We need the left side door over the battery connector of a driverless forklift, 300 a year. Coordinates: x from the truck's rear, z from the floor.

The door fills the flat side between a panel ending at x 430 and a strut starting at x 930. From 87 mm outside the skin the strut reaches back to x 915, at z 880 to 980. Below is the battery gate's edge, an arc through (200, 526), (446, 500) and (930, 420). Its top follows the body line, an arc through (200, 1232), (640, 1153) and (1040, 1008).

Three fixed headed pins stand at (480, 956), (830, 956) and (893, 540). Their shank is 8 in diameter and 6 long under a 13 head. They start 4.8 inside the body's skin, and the door must end flush with that skin.

Staff take the door off by hand for every charge, without tools. With it on, a hand must still be able to pull the connector's handle at (758, 1018) in an emergency. A 60 mm fan blows through the bay behind, and its air leaves here: at least 25 cm² free. The console's rim closes the bay at z 1050.

The door comes off at every charge, so it hangs and nothing is unscrewed. Each pin gets a keyhole: a 9 mm slot whose top rests on the shank, and a 15 mm hole 15 lower for the head. Lift by 15 mm, pull it 30 mm out, and it is off the pins. Then move it rearward, as the strut overlaps its front edge by 12 mm.

It is cut from 4.76 mm mild steel plate and painted. That gauge brings it flush with the skin and leaves 1.2 mm of play under the pins' heads. The sheet weighs about 12 kg, which one person can lift by the 138 x 40 slot in the middle.

The window is 150 x 72 mm with 15 mm corners, wide enough for a hand around the connector's handle. Five slots of 86 x 10 are there for the air. Three lie wholly below the console's rim, and the fourth for 8 of its 10 mm: 3 × 8.4 + 6.8 = 32 cm². The fifth lies above the rim and lets out none. Gaps are 3 mm at the sides and 1.5 at the gate. Hands meet these edges, so they are broken before painting.

CAD program (CadQuery, mm):

```python
"""Plug door, drawn lying flat: x as on the truck, y is the height over the floor, z runs inward from the skin."""

import cadquery as cq

T5 = 4.76
T13 = 12.7
T25 = 25.4
SHOULDER_SCREW = {8: (6, 11, 13, 5.5), 10: (8, 13, 16, 7), 12: (10, 16, 18, 9)}  # ISO 7379 by shoulder: thread and its length, head and its height
SEAM_X = 430
DOOR_END = 927
SEAM = 3
SKIRT_TOP = 526
SHOULDER_TOP = 1232
SKIRT_LINE = [(200, SKIRT_TOP), (446, 500), (930, 420)]
SHOULDER_LINE = [(1040, 1008), (640, 1153), (200, SHOULDER_TOP)]
FRONT_WALL_X = 880
DECK_Z = 950
HANDLE_SLOT, HANDLE_SIZE = (653, 860), (138, 40)
DOOR_SCREWS = [(480, DECK_Z + T13 / 2), (830, DECK_Z + T13 / 2), (FRONT_WALL_X + T25 / 2, 540)]
DOOR_PIN = (8, 6)
DOOR_LIFT = 15
PLUG_WINDOW = (690, 840, 974, 1046)
BAY_LOUVRES = [(560, 990 + 19 * k) for k in range(5)]
LOUVRE = (86, 10)


def keyhole(plate, centre, d, lift):
    """Hangs a plate on a shoulder screw, whose head passes once the plate is lifted."""
    x, y = centre
    return (
        plate
        .pushPoints([(x, y - lift / 2)]).slot2D(d + lift, d + 1, 90).cutBlind(T5)
        .pushPoints([(x, y - lift)]).circle(SHOULDER_SCREW[d][2] / 2 + 1).cutBlind(T5)
    )


def side_band(gap):
    """The yellow band of the body's side, from the skirt's edge up to the shoulder."""
    low = [(x, z + gap) for x, z in SKIRT_LINE]
    return (
        cq.Workplane("XY")
        .moveTo(-50, SKIRT_TOP + gap)
        .lineTo(*low[0])
        .threePointArc(low[1], low[2])
        .lineTo(SHOULDER_LINE[0][0], low[-1][1])
        .lineTo(*SHOULDER_LINE[0])
        .threePointArc(SHOULDER_LINE[1], SHOULDER_LINE[2])
        .lineTo(-50, SHOULDER_TOP)
        .close()
        .extrude(T5)
    )


def side_door():
    x0 = SEAM_X + SEAM
    span = cq.Workplane("XY").box(DOOR_END - x0, 1300, T5, centered=False).translate((x0, 0, 0))
    return (
        side_band(1.5)
        .intersect(span)
        .pushPoints([HANDLE_SLOT]).slot2D(*HANDLE_SIZE).cutBlind(T5)
    )


x0, x1, y0, y1 = PLUG_WINDOW
window = (
    cq.Workplane("XY")
    .box(x1 - x0, y1 - y0, T5, centered=False)
    .edges("|Z").fillet(15)
    .translate((x0, y0, 0))
)

door = side_door().cut(window)
door = door.pushPoints(BAY_LOUVRES).slot2D(*LOUVRE).cutBlind(T5)
for centre in DOOR_SCREWS:
    door = keyhole(door, centre, DOOR_PIN[0], DOOR_LIFT)

result = door
```
